This part closes the back of a medical cart's column and carries its three connections. It must come off for service.

Positions are (across from the centre line, height from the floor), in mm. Across is plus to the right, as seen from inside the column.
- Opening to cover: 220 wide, from 165 to 678 high, top corners of 45 radius, in a flat frame.
- M4 threads in the frame's posts: (±120, 210) and (±120, 620).
- Mains inlet module, IEC 60320 C14 with switch: body 27.8 × 47.8, centred at (0, 240), with M3 screws 20 to each side.
- Air fitting with an M12 thread at (−40, 560).
- Data socket with an M16 thread at (20, 480).
- Indoor use, wiped with disinfectant; flame-retardant.

Forty are needed each year.

All the features go straight through, so a CNC router cuts the part from 3 mm white ABS V0 sheet in one setting. The window's four corners are then filed square for the inlet's body, and the edges are broken by 0.3 mm. A laser is not used: it melts the edges of ABS, and the fumes are poisonous.

The panel is 260 mm wide and reaches up to 694 mm. That laps the frame by 20 mm at the sides and 16 mm at the top. The side laps are needed for the screws: at ±120 mm, the 4.5 mm holes have their centres 10 mm from the edge. The top corners, at 58 mm radius, follow the opening.

The inlet's window is 28 × 48 mm, 0.1 mm clear all round its body, with two 3.4 mm holes for its screws. The round fittings get 12.5 and 16.5 mm holes, half a millimetre over their threads, and are clamped by their own nuts.

The part in FreeCAD (millimetres):

```python
"""Rear panel. Seen from inside the column, so that its x is the cart's."""

import math

import FreeCAD as App
import Part
from FreeCAD import Vector

POST_X = 120
DOOR_SCREW_Z = (210, 620)
PANEL_T = 3
PANEL_TOP = 694
PANEL_R = 58
END_PANEL_W = 260
PLINTH_TOP = 165
INLET_AT, INLET_SCREWS, AIR_INLET_AT, DATA_AT = (0, 240), 40, (-40, 560), (20, 480)  # on the rear panel
CLEAR = {2.5: 2.9, 3: 3.4, 4: 4.5, 5: 5.5, 6: 6.6, 8: 9, 10: 11, 12: 13.5, 16: 17.5}
SIDES = (-1, 1)


def block(x0, x1, y0, y1, z0, z1):
    return Part.makeBox(x1 - x0, y1 - y0, z1 - z0, Vector(x0, y0, z0))


def bore(x, y, d, depth):
    return Part.makeCylinder(d / 2, depth, Vector(x, y, 0))


def panel_outline(width):
    """The panel's face, with its two upper corners rounded."""
    w, r = width / 2, PANEL_R
    k = r * (1 - math.sqrt(0.5))  # from the corner to the middle of its arc
    a, b = Vector(-w, PLINTH_TOP, 0), Vector(w, PLINTH_TOP, 0)
    c, d = Vector(w, PANEL_TOP - r, 0), Vector(w - r, PANEL_TOP, 0)
    e, f = Vector(-w + r, PANEL_TOP, 0), Vector(-w, PANEL_TOP - r, 0)
    edges = [
        Part.LineSegment(a, b).toShape(),
        Part.LineSegment(b, c).toShape(),
        Part.Arc(c, Vector(w - k, PANEL_TOP - k, 0), d).toShape(),
        Part.LineSegment(d, e).toShape(),
        Part.Arc(e, Vector(-w + k, PANEL_TOP - k, 0), f).toShape(),
        Part.LineSegment(f, a).toShape(),
    ]
    return Part.Face(Part.Wire(edges))


panel = panel_outline(END_PANEL_W).extrude(Vector(0, 0, PANEL_T))
cuts = []
for z in DOOR_SCREW_Z:
    for s in SIDES:
        cuts.append(bore(s * POST_X, z, CLEAR[4], PANEL_T))
x, z = INLET_AT
cuts.append(block(x - 14, x + 14, z - 24, z + 24, 0, PANEL_T))  # IEC 60320 C14 module
for s in SIDES:
    cuts.append(bore(x + s * INLET_SCREWS / 2, z, CLEAR[3], PANEL_T))
for (x, z), d in ((AIR_INLET_AT, 12.5), (DATA_AT, 16.5)):
    cuts.append(bore(x, z, d, PANEL_T))

result = panel.cut(cuts).removeSplitter()
Part.show(result)
```
